- Drives a 76 g toy submarine ahead and astern. Ahead, it turns clockwise seen from astern.
- Datum: the step on its shaft, z = 0, with z aft.
- Shaft: 1.0 mm, then a cone 0.2 long down to the step; behind it a 0.8 mm end, 4.9 long, with a knurl 0.9 over its crests.
- A fixed seal cap ends at z = -1.0, and a fixed bar begins at z = 6.0. The drive's lengths can add up to 0.65 mm of error.
- Guard ring: 13.7 inside, round the blades.
- Motor, direct: 16,000 rpm free, 0.62 mN m stalled; it should run near half of that torque.
- A stalled blade may push a finger with 0.5 N at most. It will meet sand, and fingers that push with up to 20 N.
- 100,000 a year.

Between cap and bar there are 7.0 mm. The hub takes 5.3 of them and leaves 0.7 mm ahead and 1.0 behind, both more than the drive's 0.65 mm of error.

The diameter is 11.2 mm, 1.25 mm clear of the ring. A stalled tip then pushes with 0.62 / 5.6 = 0.11 N, and the blade's root, 1.6 mm from the axis, with 0.39 N. To load the motor to half its stall torque on so small a diameter, the pitch is a coarse 16 mm; the exact load is to be tested in water. The blades are right-handed, for clockwise drive.

There are two, each 60 degrees wide. They don't overlap, so a simple two-plate mould can part along them. They are 1 mm thick along the shaft, in PP, which bends where a harder plastic would chip on sand. A 20 N push still bends a blade for good.

The bore of 0.78 mm is pressed over the knurl until it meets the step.

The model, in CadQuery:

```python
"""Port propeller."""

import math
import cadquery as cq

SIDES = (-1, 1)  # the two edges of a blade
LEAD_IN = 0.3
END_D = 0.8
HUB_BORE = END_D - 0.02
HUB_R = 1.6
BLADE_T = 1
STERN_PROP = dict(radius=5.6, blades=2, sweep=60, pitch=16, hub=5.3, mid=2.3)


def screw_surface(radius, sweep, pitch, mid, hand, below, above):
    """A slice of helicoid about z, centred on +x: from `below` to `above` a surface that rises by the pitch."""
    sections = []
    for k in range(-3, 4):
        angle = k * sweep / 6
        c, s = math.cos(math.radians(angle)), math.sin(math.radians(angle))
        z = mid + hand * pitch * angle / 360
        corners = [(HUB_R - 0.6, below), (radius, below), (radius, above), (HUB_R - 0.6, above)]
        sections.append(cq.Wire.makePolygon([cq.Vector(r * c, r * s, z + h) for r, h in corners], close=True))
    return cq.Workplane(obj=cq.Solid.makeLoft(sections))


def stern_blade(hand, radius, sweep, pitch, hub, mid, **_):
    half = math.radians(sweep / 2)
    corners = [(radius * math.cos(half), side * radius * math.sin(half)) for side in SIDES]
    roots = [((HUB_R - 0.3) * math.cos(half + 0.2), side * (HUB_R - 0.3) * math.sin(half + 0.2)) for side in SIDES]
    leading, trailing = ("<Y", ">Y")[::hand]
    return (
        cq.Workplane("XY")
        .moveTo(*corners[0])
        .threePointArc((radius, 0), corners[1])
        .lineTo(*roots[1])
        .lineTo(*roots[0])
        .close()
        .extrude(hub)
        .edges("|Z").edges(leading).fillet(0.3 * radius)
        .edges("|Z").edges(trailing).fillet(0.5)
        .intersect(screw_surface(radius + 0.5, sweep + 30, pitch, mid, hand, -BLADE_T / 2, BLADE_T / 2))
    )


def propeller(blade, bore, blades, hub, **_):
    """Along z from the hub's front face, which lies 0.3 ahead of the step on the shaft; it is pressed onto its shaft."""
    points = [(bore / 2 + LEAD_IN, 0), (HUB_R + 0.03, 0), (HUB_R - 0.03, hub), (bore / 2, hub), (bore / 2, LEAD_IN)]
    section = cq.Sketch().polygon(points + points[:1]).vertices(">XY").fillet(0.8).reset()
    prop = cq.Workplane("XZ").placeSketch(section).revolve(360, (0, 0, 0), (0, 1, 0))
    for k in range(blades):
        prop = prop.union(blade.rotate((0, 0, 0), (0, 0, 1), k * 360 / blades))
    return prop


result = propeller(stern_blade(1, **STERN_PROP), HUB_BORE, **STERN_PROP)
```
